A ring on each side of a toothed pulley keeps the belt on its teeth and spaces the pulley from its bearing. Datum: the end face of the teeth, on the axis, positive toward the bearing. The teeth are 68.2 in diameter. Beyond them the pulley has a step 54 in diameter and 1.7 long. The bearing's inner ring, 59.8 outside, is to sit at 1.9; its seal starts just beyond that diameter, and its outer ring, from 72.8 outward, stands still in the same plane. The belt's back runs at 72.2 diameter, and the housing's bore is 80. The ring turns with the pulley at up to 1,091 rpm and takes only the belt's sideways drift. 800 a year.

Two neighbours in one plane, one turning and one fixed, decide the section. A boss of 59 mm touches only the inner ring and stays off the seal. The rest of the flange is 1.4 thick, so it clears the standing outer ring by 0.5 mm.

The outside is 76 mm: 1.9 mm a side above the belt's back, and 2 mm clear of the housing. From the tips of the teeth outward, the face leans away by 0.5 mm, to lead a drifting belt back instead of catching its edge. The bore is 54.06, a close slide on the step, and the 1.9 mm length is 0.2 more than the step, so the bearing clamps the flange and not the step.

I turn it from S235 tube, which saves boring out a solid bar, and grind the boss to length, since that length sets the bearings' end float.

CAD program (CadQuery, mm):

```python
"""Pulley flange. z = 0 lies on the teeth and leans away at the rim to lead the belt; the boss bears on the inner ring."""

import cadquery as cq

EDGE = 0.5  # broken edges and lead-ins
PULLEY_D = 68.2
STEP_D = 54
FLANGE_D, FLANGE_T, FLANGE_RIM, FLANGE_BOSS_D, FLANGE_L, FLANGE_PLAY = 76, 1.4, 0.9, 59, 1.9, 0.06

bore = (STEP_D + FLANGE_PLAY) / 2
flange = (
    cq.Workplane("XZ")
    .polyline([
        (bore, EDGE),
        (bore + EDGE, 0),
        (PULLEY_D / 2, 0),
        (FLANGE_D / 2, FLANGE_T - FLANGE_RIM),
        (FLANGE_D / 2, FLANGE_T),
        (FLANGE_BOSS_D / 2, FLANGE_T),
        (FLANGE_BOSS_D / 2, FLANGE_L),
        (bore, FLANGE_L),
    ])
    .close()
    .revolve(360, (0, 0, 0), (0, 1, 0))
)

result = flange
```
